In a vacuum interrupter held only by its lower stem, this part braces the thin steel end cap on that stem. Transport shocks put about 20 N·m of bending between the two. Measured from the cap's inner floor, which is flat to 100 mm across, the stem is 29.8 mm in diameter, has a flange 44 mm across and 3 mm high, and is free up to 51 mm. A ring-shaped shield stands on the same floor and needs centring; its bore is 86 mm, flared at the foot with a 3 mm radius. The part lives in high vacuum, where no gas may stay trapped, and is joined in a furnace. The yearly need is 12,000.

A flat disc would only thicken the floor. A cone holds the stem at a second level, well above the cap, and turns the bending into push and pull along its wall.

I press it from 1.5 mm 304L sheet. It slopes at 35° from a foot 76 mm across to an upright neck with a 30 mm bore, which ends 22 mm above the floor. The slope clears the stem's flange. The neck gives the braze a length of stem to hold.

The flat rim runs out to 86.5 mm. At its top edge it comes within about 0.15 mm of the shield's flared foot, and so centres it. Four 4 mm vents on a 56 mm circle, square to the slope, let the room beneath be pumped out.

The part in build123d (millimetres):

```python
"""Stiffening cone. Braces the fixed cap on its stem against side loads and centres the end shield; the room under it is evacuated through the vents."""

from math import radians, tan
from build123d import *

BEND_R = 2  # inside radius of drawn corners
CONE_T, CONE_D, CONE_FOOT_D, CONE_SLOPE, CONE_NECK_L = 1.5, 86.5, 76, 35, 6
CONE_VENTS, CONE_VENT_CIRCLE = 4, 56
VENT_D = 4
STEM_D = 30


def corners(sketch, *points):
    """The corners of a sketch at these points."""
    return [sketch.vertices().sort_by_distance((x, y, 0))[0] for x, y in points]


def cone_shell():
    neck, foot, rim, t = STEM_D / 2, CONE_FOOT_D / 2, CONE_D / 2, CONE_T
    rise = (foot - neck) * tan(radians(CONE_SLOPE))
    under = (neck, rise), (foot, 0)
    over = (foot + t * tan(radians(CONE_SLOPE / 2)), t), (neck + t, rise + t * tan(radians(45 - CONE_SLOPE / 2)))
    with BuildPart() as cone:
        with BuildSketch(Plane.XZ) as section:
            Polygon(*under, (rim, 0), (rim, t), *over, (neck + t, rise + CONE_NECK_L), (neck, rise + CONE_NECK_L), align=None)
            fillet(corners(section, *over), BEND_R)
            fillet(corners(section, *under), BEND_R + t)
        revolve()
    return cone.part


def cone_vents():
    """The vents stand square to the cone's slope."""
    z = (CONE_FOOT_D - CONE_VENT_CIRCLE) / 2 * tan(radians(CONE_SLOPE)) + CONE_T / 2
    return [Rot(Z=360 * k / CONE_VENTS) * Pos(CONE_VENT_CIRCLE / 2, 0, z) * Rot(Y=CONE_SLOPE) for k in range(CONE_VENTS)]


with BuildPart() as cone:
    add(cone_shell())
    with Locations(*cone_vents()):
        Hole(VENT_D / 2)

result = cone.part
```
